The switch needs a permanent label for its ratings and circuit diagram on top of a blue plastic cover. It must stay readable for years among oil, chips and wiping rags, from -15 to 70 °C.

The cover has a recess for it: 22.6 x 25 mm at the mouth, corners of 2 mm radius, 0.6 mm deep, with sides leaning in by 5°. Nothing may stand above the cover's surface, where a rag or a chip could lift an edge. It carries no load. The recess floor is flat and smooth, and there are no holes through it. Yearly need: 200,000.

A label that is wiped with oily rags needs a hard, flat carrier, so this is a thin aluminium blank, lacquered black to take the print. One stroke of a compound die cuts the whole outline, and the blank stays flat.

The recess narrows to about 22.5 mm at its floor. A plate of 22 x 24.4 mm leaves about 0.25 mm on each side there, so it drops in without being aimed exactly. The corners take the recess's 2 mm radius, which also leaves no sharp point to lift.

At 0.3 mm thick it lies roughly 0.3 mm below the cover's surface, less the adhesive, and rags pass over the edge. The floor has no holes, so the plate is glued and has none either.

The model, in CadQuery:

```python
"""Rating plate."""

import cadquery as cq

PLATE_W = 22
PLATE_L = 24.4
PLATE_T = 0.3
PLATE_R = 2

result = (
    cq.Workplane("XY")
    .rect(PLATE_W, PLATE_L)
    .extrude(PLATE_T)
    .edges("|Z")
    .fillet(PLATE_R)
)
```
